- Cross wall in the steel hull of a tracked robot. It carries both track motors and lets cables pass.
- Datum: hull centre line and top of the hull floor.
- Hull side walls: inner faces 224.5 mm either side. The rim under the lid starts 155.4 mm up. Weld seams run along all four inner corners.
- Motors, on the front face: axes 154.5 mm either side, 75 mm up. Spigot 110 mm; four 9 mm flange holes on a 145 mm circle, at 45°; flange 130 mm square and 12 mm thick.
- A 56 mm coupling hub turns on each motor's axis and reaches into the wall.
- Cables: two bought grommets for 70 mm holes, 47 mm either side, 103 mm up.
- Each motor with its brake weighs 11.3 kg, overhangs 218 mm and reacts 12.8 N·m at peak.
- The hull is painted as a whole. 120 a year.

The wall has to tie the hull together and hold two overhanging motors, with over a third of its area taken by holes. A flat S355 plate does both: it is laser-cut and welds readily to a steel hull.

Thickness follows from the motor screws. At 12 mm an M8 thread has 1.5 diameters of hold, so the screws go in from the motor's side and need no nuts behind.

Each motor opening is 110.4 mm. The spigot drops in freely and the coupling hub turns inside with 27 mm to spare. The 70 mm cable holes keep 21 mm of plate to the motor openings and 24 mm between themselves.

The corners are cut off by 12 mm to clear the hull's own weld seams. The motor flanges end 5 mm from the hull's sides, so beside them the wall is welded from behind only. The eight threads are tapped after cutting, and masked when the hull is painted.

The part in CadQuery (millimetres):

```python
"""Bulkhead. x runs across from the hull's centre line; y runs up from the ground, with the top of the hull floor at y = 147; the front face, which takes the motors, is z = 0."""

import math
import cadquery as cq

SIDES = (-1, 1)
WASHERS = {6: (6.4, 12, 1.6), 12: (13, 24, 2.5)}  # ISO 7089
HULL_Y = 232.5
SIDE_T = 8
HULL_IN = HULL_Y - SIDE_T
HULL_BOTTOM = 135
TAIL_TOP = 316
BULKHEAD_T = 12
CABLE_WAY = 70
CABLE_WAY_Y = 47
CABLE_WAY_Z = 250
BOW_T = 12
BOW_FLOOR_Z = HULL_BOTTOM + BOW_T
LID_T = 4
RIM_T = 8
RIM_TOP = TAIL_TOP - LID_T - WASHERS[6][2]  # the lid rests on washers on the rim
SPROCKET = (533, 222)
REDUCER = 140
REDUCER_MID = -SIDE_T - REDUCER / 2
MOTOR_PCD = 145
MOTOR_SPIGOT = 110
MOTOR_Y = HULL_Y + REDUCER_MID


def polar(radius, degrees, centre=(0, 0)):
    return centre[0] + radius * math.cos(math.radians(degrees)), centre[1] + radius * math.sin(math.radians(degrees))


def circle_of(pcd, count, start=0):
    return [polar(pcd / 2, start + 360 * k / count) for k in range(count)]


def moved(points, by):
    return [(x + by[0], y + by[1]) for x, y in points]


low, high = BOW_FLOOR_Z, RIM_TOP - RIM_T
motors = [(side * MOTOR_Y, SPROCKET[1]) for side in SIDES]
bulkhead = (
    cq.Workplane("XY")
    .box(2 * HULL_IN, high - low, BULKHEAD_T, centered=(True, False, False))
    .translate((0, low, 0))
    .edges("|Z")
    .chamfer(12)
    .faces(">Z")
    .workplane(origin=(0, 0, BULKHEAD_T))
    .pushPoints([(side * CABLE_WAY_Y, CABLE_WAY_Z) for side in SIDES])
    .hole(CABLE_WAY)
    .pushPoints(motors)
    .hole(MOTOR_SPIGOT + 0.4)
    .pushPoints([place for motor in motors for place in moved(circle_of(MOTOR_PCD, 4, 45), motor)])
    .hole(8)
)

result = bulkhead
```
